- Ties the two side plates of a robot's rear frame together at the front end of the battery bay.
- Datum: top of the frame's base plate, on the robot's centreline. The side plates' inner faces are 220.5 mm to each side; the base plate is 6.35 thick.
- The battery (12.5 kg, 290 wide) slides in from behind, and its front stops 0.65 mm short of the wall. A tongue on its front, 60 wide and 4 thick, lies on the base plate and reaches 7 mm forward. The wall must hold that tongue down over bumps of 3 g.
- Scrubbing castors bend each side plate sideways with about 30 N m.
- Cables cross the bay 90 mm or more above the base plate.
- The front frame's side plates reach back over the wall's ends, just inside the rear ones. At the end of the hinge's travel between the frames they come down to about 59.6 mm above the base plate.
- Dry indoor use, 600 a year.

A plain upright plate does both jobs. It is laser cut from 6.35 mm S355 and welded to the base and both side plates; two 30 mm tabs in the base's slots put it in place. It stands flush with the base's front edge, where the slots are open, so it is clamped flush for welding. The tabs are plug welded from below. Behind the wall, fillets along the base run only over the last 70 mm at each end: a bead nearer the middle would keep the battery from seating.

It spans the full 441 mm and stands 56.7 mm high, well under the cables but only about 3 mm under the front frame's side plates at the end of their travel, so it must not grow taller. On edge, and less the notch for the tongue, that section takes the 30 N m at about 10 MPa (30,000 / 2,900 mm³), so stiffness and weld length matter here, not strength.

The battery's tongue slips under a notch in the lower edge, 60.8 wide and 4.4 high. That leaves 0.4 mm above and at each side, enough to slide in without rattling far. Half the pack at 3 g lifts with about 180 N, which the metal above the notch hardly feels. The front of the battery therefore needs no screw, and the pack comes out from behind.

CAD program (build123d, mm):

```python
"""Rear cross wall, drawn flat: x runs across the robot from its centreline, and y is the height above the ground.

The top of the base plate, FLOOR, is at y = 28.35; z = 0 is the wall's rear face.
"""

from build123d import *

BASE_Z = 22
BASE_T = 6.35
PLATE_STEEL = 9.53
FLOOR = BASE_Z + BASE_T
TAB, TAB_PLAY = 30, 0.4
BUSH_T = 1.5
END_PLAY = 0.5
SHIM_T = 1
THRUST = BUSH_T + END_PLAY  # between two faces that have a bush's flange between them
FRONT_WEB_Y = 208
FRONT_WEB_OUT = FRONT_WEB_Y + PLATE_STEEL
REAR_WEB_Y = FRONT_WEB_OUT + THRUST + SHIM_T
WALL_TABS = (-60, 60)
CASTOR_H = 85
BATTERY_TONGUE = (7, 60)
BATTERY_FOOT_T = 4
TRAY_SCREW = (50, 68)
SIDES = (1, -1)


def tabs(spots, height):
    """Tabs that stand in the slots of the next plate, and end short of its far face for the plug weld."""
    with BuildSketch() as row:
        with Locations(*spots):
            Rectangle(TAB, 2 * (height - 0.5))
    return row.sketch


def cross_wall(half):
    with BuildPart() as wall:
        with BuildSketch():
            with Locations((0, FLOOR)):
                Rectangle(2 * half, CASTOR_H - FLOOR, align=(Align.CENTER, Align.MIN))
            add(tabs([(y, FLOOR) for y in WALL_TABS], BASE_T))
        extrude(amount=BASE_T)
        if half == FRONT_WEB_Y:
            with Locations(*((s * TRAY_SCREW[0], TRAY_SCREW[1]) for s in SIDES)):
                Hole(2.5)  # M5
    return wall.part


with BuildPart() as wall:
    add(cross_wall(REAR_WEB_Y))
    with BuildSketch(), Locations((0, FLOOR)):  # for the battery's tongue
        Rectangle(BATTERY_TONGUE[1] + 2 * TAB_PLAY, 2 * (BATTERY_FOOT_T + TAB_PLAY))
    extrude(amount=BASE_T, mode=Mode.SUBTRACT)

result = wall.part
```
